Service door of a robot cell's electrical cabinet; 30 a year.

- Datum: x from the middle line of the hinge post, z from that of the bottom rail. The frame is 40 mm square tube, with its other middle lines at x = 620 and z = 606.
- A fixed plate begins at x = 630.
- Two hinges, at z = 106 and 501: M5 screws at x = 24, 15 mm above and below each. Opens 120 degrees.
- Two quarter-turn latches with M22 bodies at x = 575, z = 106 and 501. They grip 64 mm, from the door's outer face to the back of the post.
- A clip-on edge seal bridges 4 mm to the frame.
- Air filter at (210, 486): 116 mm square opening, M4 screws at ±66 mm.
- M5 earth stud at (70, 306).
- Coolant splashes outside.

The latches settle the depth: 64 mm of grip, less 40 mm of post and 4 mm of seal gap, leaves 20 mm. A flat sheet would have no edge at that distance, so the door is a tray with 20 mm flanges on all four sides. They stiffen the 2 mm sheet and give the seal an edge to clip on.

It is 620 x 606 mm, so its edges run along the middle of the frame's tubes. The seal has 20 mm of steel on either side, and 10 mm stays free to the fixed plate.

S235 is laser cut with all its openings, then folded four times with a 3 mm inner radius and powder coated. The flanges end where the corner bends begin, so they do not collide; the open corners are filled with sealant. The hinge holes are 6.4 mm, for M5 clinch nuts, because 2 mm of sheet is too thin for a thread.

The model, in CadQuery:

```python
"""Door. A tray; z = 0 is its outer face, and z runs into the cabinet.

y runs up, as z does in the brief. The middle line of the hinge post is at x = -950, that of the bottom rail at y = 154.
"""

import cadquery as cq

CLEAR = {3: 3.4, 4: 4.5, 5: 5.5, 6: 6.6, 8: 9, 10: 11, 12: 13.5, 16: 17.5}
CLINCH = {4: (5.4, 7.9), 5: (6.4, 8.7)}
CABINET = 930
TUBE = 40
SKIN = 2
FORK_TUBE = (200, 80, 6)
FORK_Z = 42
FLOOR_T = 12
FLOOR_TOP = FORK_Z + FORK_TUBE[1] + FLOOR_T
BEND_R = 3
DOOR_STILE_X = -330
DOOR_TOP = 760
DOOR_DEPTH = 20
HINGE_Z = (260, 655)
HINGE_R = 6
HINGE_SCREWS = [(50, 15), (50, -15)]
LATCH_X = DOOR_STILE_X - 45
LATCH_HOLE = 22.5
FILTER_AT, FILTER, FILTER_WINDOW, DOOR_EARTH_AT = (-740, 640), (148, 148, 16), 116, (-880, 460)


def corners(x, y, at=(0, 0)):
    return [(at[0] + i * x, at[1] + j * y) for i, j in ((1, 1), (-1, 1), (-1, -1), (1, -1))]


LEFT = -CABINET - TUBE  # outer side of the hinge post
HINGE_X = LEFT - HINGE_R

DOOR = (LEFT + TUBE / 2, DOOR_STILE_X, FLOOR_TOP + TUBE / 2, DOOR_TOP)
DOOR_FLAT = [edge + s * (BEND_R + SKIN) for edge, s in zip(DOOR, (1, -1, 1, -1))]  # between its four bends
DOOR_SCREWS = [(HINGE_X + s, z + dz) for z in HINGE_Z for s, dz in HINGE_SCREWS]
LATCHES_AT = [(LATCH_X, z) for z in HINGE_Z]
FILTER_SCREWS = corners(FILTER[0] / 2 - 8, FILTER[1] / 2 - 8, FILTER_AT)


def channel(workplane, start, end, length):
    """The skin with a flange folded up at start and at end."""
    outer = BEND_R + SKIN
    return (
        workplane.moveTo(start, DOOR_DEPTH)
        .lineTo(start, outer)
        .tangentArcPoint((outer, -outer))
        .lineTo(end - outer, 0)
        .tangentArcPoint((outer, outer))
        .lineTo(end, DOOR_DEPTH)
        .lineTo(end - SKIN, DOOR_DEPTH)
        .lineTo(end - SKIN, outer)
        .tangentArcPoint((-BEND_R, -BEND_R))
        .lineTo(start + outer, SKIN)
        .tangentArcPoint((-BEND_R, BEND_R))
        .lineTo(start + SKIN, DOOR_DEPTH)
        .close()
        .extrude(length)
    )


# Its corners are filled with sealant, which is not drawn
x0, x1, z0, z1 = DOOR_FLAT
tray = channel(cq.Workplane("XZ", origin=(0, z1, 0)), DOOR[0], DOOR[1], z1 - z0).union(
    channel(cq.Workplane("YZ", origin=(x0, 0, 0)), DOOR[2], DOOR[3], x1 - x0)
)

bores = [
    (DOOR_SCREWS, CLINCH[5][0]),
    (LATCHES_AT, LATCH_HOLE),
    ([DOOR_EARTH_AT], CLEAR[5]),
    (FILTER_SCREWS, CLEAR[4]),
]
for points, d in bores:
    tray = tray.cut(cq.Workplane("XY").pushPoints(points).circle(d / 2).extrude(SKIN))

window = (
    cq.Workplane("XY")
    .center(*FILTER_AT)
    .rect(FILTER_WINDOW, FILTER_WINDOW)
    .extrude(SKIN)
    .edges("|Z")
    .fillet(5)
)

result = tray.cut(window)
```
